This cover closes the drive end of a 110 mm square stepper motor, centres the front bearing on a stator with a 0.15 mm air gap, and alone carries the 10 kg motor on its machine. Measured outwards from the stator face, it registers in a 103 mm step 2 mm deep, locates a 20 x 47 x 14 bearing both ways with its outer face at 21 mm, and offers a mounting face at 24 mm with an 85 h8 pilot 4 mm high and four 9 mm holes on a 93.3 mm square, whose M8 heads are reached from behind. Four M6 socket screws at (28.5, 48.5) and its quarter turns enter from the front, rivet heads 1.8 mm high lie at (-29.5, 48.5) likewise, the winding fills a ring from 68 to 98.8 mm across up to 15 mm, and the loads are 16 N m, 620 N across the bearing and 180 N outwards, for 6,000 a year.

The air gap decides the machining. Spigot and bearing seat are turned in one chucking, so they share an axis whatever the casting does. The spigot is 102.97 mm across and 1.8 mm high, so the flat face seats before it bottoms in the 2 mm step.

At 6,000 a year an A380 die casting pays, with 1° of draft outside and 2.5° on the cores. The corners are fluted 18 mm deep behind 8 mm ears, which gives the M8 heads room. A small boss backs each hole.

The bearing rests on a narrow floor under its outer ring only. A 1.85 mm groove at its other face takes a circlip for inward thrust. The 25 mm shaft hole lets a sleeve reach the inner ring when the bearing is pressed onto the shaft. Six ribs tie the hub to the outer wall. The screw recesses are 7 mm deep, so 6 mm heads stay below the mounting face.

The part in CadQuery (millimetres):

```python
"""Front bell."""

from math import hypot, radians, tan
import cadquery as cq

FRAME = 110
FLUTE_DEPTH, FLUTE_R, FRAME_EDGE_R = 18, 9.5, 3
FRONT_L = 24
TIE_ALONG, TIE_OUT = 28.5, 48.5
TIE_HOLE_D = 6.6
TIE_SINK_D = 10.5
TIE_SINK_DEPTH = 7
MOUNT_PITCH, MOUNT_HOLE_D = 93.3, 9
EAR_T, EAR_R, EAR_BOSS_D, EAR_BOSS_H = 8, 8.3, 15.6, 1.5
PILOT_D, PILOT_H = 84.98, 4
PILOT_RECESS_D, PILOT_RECESS_DEPTH = 77, 3
DRAFT, CORE_DRAFT = 1, 2.5
STOCK = 0.5
CAST_R, SMALL_R, LEAD_IN = 1.5, 0.8, 0.4
SPIGOT_D = 102.97
SPIGOT_H = 1.8
ROOM_D = 100.4
FRONT_ROOM_DEPTH = 21
FRONT_HUB_AT = 3
HUB_WALL = 3.5
SEAT_BOTTOM = 21
SEAT_PLAY, SEAT_LAND, SEAT_RELIEF = 0.01, 3.5, 1.5  # H7 seats
SHAFT_HOLE_D = 25  # the sleeve that presses the front bearing onto the shaft passes it
RIBS, RIB_TURN, RIB_T, RIB_AT = 6, 15, 2.2, 15
POCKET_D, POCKET_ALONG = 8, 29.5
FRONT_BEARING = (20, 47, 14, 28.6)
CLIP_GROOVE_D = 49.5
CLIP_GROOVE_W = 1.85
CLIP_GROOVE_AT = SEAT_BOTTOM - FRONT_BEARING[2] - CLIP_GROOVE_W


def lean(height, angle=CORE_DRAFT):
    """How far a drafted wall moves over its height."""
    return height * tan(radians(angle))


def pinwheel(along, out):
    return [(along, out), (-out, along), (-along, -out), (out, -along)]


FRONT_TIES = pinwheel(TIE_ALONG, TIE_OUT)
MOUNTS = pinwheel(MOUNT_PITCH / 2, MOUNT_PITCH / 2)


def figure(corners):
    """A closed sketch through corners (u, v) or (u, v, radius)."""
    points = [corner[:2] for corner in corners]
    sketch = cq.Sketch().polygon(points + points[:1])
    for u, v, radius in (corner for corner in corners if len(corner) == 3):
        sketch = sketch.reset().vertices(cq.selectors.NearestToPointSelector((u, v, 0))).fillet(radius)
    return sketch.reset()


def revolved(corners):
    """The figure through corners (radius, z), turned about the z axis."""
    return cq.Workplane("XZ").placeSketch(figure(corners)).revolve(360, (0, 0, 0), (0, 1, 0))


def placed(body, spots):
    return cq.Workplane("XY").pushPoints(spots).eachpoint(lambda loc: body.val().moved(loc))


def frame_outline():
    """The square with fluted corners that the stator and both bells share."""
    inside = FRAME / 2 - FLUTE_DEPTH + 1
    return (
        cq.Sketch()
        .rect(FRAME, FRAME)
        .rarray(FRAME, FRAME, 2, 2)
        .rect(2 * FLUTE_DEPTH, 2 * FLUTE_DEPTH, mode="s")
        .reset()
        .vertices(">X or <X or >Y or <Y")
        .fillet(FRAME_EDGE_R)
        .reset()
        .vertices(cq.selectors.BoxSelector((-inside, -inside, -1), (inside, inside, 1)))
        .fillet(FLUTE_R)
        .reset()
    )


def bell_room(depth, bearing, hub_at):
    """A bell's hollow as cast: round the end turns, between the ribs, and inside the hub."""
    wall, seat = ROOM_D / 2, bearing[1] / 2
    mouth, hub_end, bottom = -SPIGOT_H - STOCK, hub_at - STOCK, SEAT_BOTTOM - STOCK
    hub, bore, land = seat + HUB_WALL, seat - STOCK / 2, seat - SEAT_LAND
    room = revolved([
        (0, mouth), (wall, mouth), (wall - lean(depth - mouth), depth), (hub + lean(depth - hub_end), depth),
        (hub, hub_end), (bore, hub_end), (bore - lean(bottom - hub_end), bottom, SMALL_R), (land, bottom),
        (land - SEAT_RELIEF, SEAT_BOTTOM + SEAT_RELIEF, CAST_R), (0, SEAT_BOTTOM + SEAT_RELIEF),
    ])

    root = RIB_T / 2 + lean(depth - RIB_AT)
    rib = (
        cq.Workplane("YZ", origin=(seat + STOCK, 0, 0))
        .polyline([(-RIB_T / 2, RIB_AT), (RIB_T / 2, RIB_AT), (root, depth), (-root, depth)])
        .close()
        .extrude(wall - seat)
    )
    for k in range(RIBS):
        room = room.cut(rib.rotate((0, 0, 0), (0, 0, 1), RIB_TURN + k * 360 / RIBS))

    # where the ribs meet the hub and the wall, then round the floor between them
    room = room.edges().filter(
        lambda e: RIB_AT + STOCK < e.Center().z < depth - STOCK and hypot(e.Center().x, e.Center().y) > hub
    ).fillet(CAST_R)
    return room.edges().filter(
        lambda e: abs(e.Center().z - depth) < 0.01 and hypot(e.Center().x, e.Center().y) > seat
    ).fillet(SMALL_R)


def stator_side_cut(bearing, hub_at):
    """What the lathe takes from a bell in one chucking: stator face, spigot and bearing seat."""
    clear, between = -2 * SPIGOT_H, bearing[1] / 2 + 2 * HUB_WALL
    seat = (bearing[1] + SEAT_PLAY) / 2
    return revolved([
        (0, clear), (FRAME, clear), (FRAME, 0),
        (SPIGOT_D / 2, 0), (SPIGOT_D / 2, LEAD_IN - SPIGOT_H), (SPIGOT_D / 2 - LEAD_IN, -SPIGOT_H),
        (between, -SPIGOT_H), (between, hub_at),
        (seat + LEAD_IN, hub_at), (seat, hub_at + LEAD_IN), (seat, SEAT_BOTTOM), (0, SEAT_BOTTOM),
    ])


def pilot_side_cut():
    top, clear = FRONT_L + PILOT_H, FRONT_L + 2 * PILOT_H
    return revolved([
        (0, clear), (0, top), (PILOT_D / 2 - LEAD_IN, top), (PILOT_D / 2, top - LEAD_IN),
        (PILOT_D / 2, FRONT_L), (FRAME, FRONT_L), (FRAME, clear),
    ])


def front_casting():
    ear, face, pilot = FRONT_L - EAR_T, FRONT_L + STOCK, FRONT_L + PILOT_H + STOCK
    recess = FRONT_L + PILOT_H - PILOT_RECESS_DEPTH
    ears = (
        cq.Workplane("XY", origin=(0, 0, ear))
        .placeSketch(cq.Sketch().rect(FRAME, FRAME).vertices().fillet(EAR_R).reset())
        .extrude(face - ear, taper=DRAFT)
    )
    body = (
        cq.Workplane("XY", origin=(0, 0, ear))
        .placeSketch(frame_outline())
        .extrude(-ear - STOCK, taper=DRAFT)
    )
    boss = revolved([
        (0, ear), (EAR_BOSS_D / 2, ear), (EAR_BOSS_D / 2 - STOCK, ear - EAR_BOSS_H, SMALL_R), (0, ear - EAR_BOSS_H),
    ])
    outside = SPIGOT_D / 2 + STOCK
    spigot = revolved([
        (0, 0), (outside + lean(SPIGOT_H + STOCK), 0), (outside, -SPIGOT_H - STOCK), (0, -SPIGOT_H - STOCK),
    ])
    pilot_ring = revolved([
        (0, FRONT_L), (ROOM_D / 2, FRONT_L), (ROOM_D / 2, face),
        (PILOT_D / 2 + STOCK + lean(PILOT_H), face, SMALL_R), (PILOT_D / 2 + STOCK, pilot),
        (PILOT_RECESS_D / 2, pilot), (PILOT_RECESS_D / 2 - STOCK, recess, CAST_R), (0, recess),
    ])
    pocket = revolved([
        (0, -STOCK), (POCKET_D / 2, -STOCK),
        (POCKET_D / 2 - lean(FRONT_ROOM_DEPTH + STOCK), FRONT_ROOM_DEPTH, SMALL_R), (0, FRONT_ROOM_DEPTH),
    ])
    return (
        ears.union(body)
        .union(placed(boss, MOUNTS))
        .union(spigot)
        .union(pilot_ring)
        .cut(bell_room(FRONT_ROOM_DEPTH, FRONT_BEARING, FRONT_HUB_AT))
        .cut(placed(pocket, pinwheel(-POCKET_ALONG, TIE_OUT)))
    )


clip_groove = cq.Workplane("XY", origin=(0, 0, CLIP_GROOVE_AT)).circle(CLIP_GROOVE_D / 2).extrude(CLIP_GROOVE_W)

result = (
    front_casting()
    .cut(stator_side_cut(FRONT_BEARING, FRONT_HUB_AT))
    .cut(clip_groove)
    .cut(pilot_side_cut())
    .copyWorkplane(cq.Workplane("XY", origin=(0, 0, FRONT_L + PILOT_H)))
    .pushPoints([(0, 0)])
    .hole(SHAFT_HOLE_D)
    .pushPoints(MOUNTS)
    .hole(MOUNT_HOLE_D)
    .copyWorkplane(cq.Workplane("XY", origin=(0, 0, FRONT_L)))
    .pushPoints(FRONT_TIES)
    .cboreHole(TIE_HOLE_D, TIE_SINK_D, TIE_SINK_DEPTH)
)
```
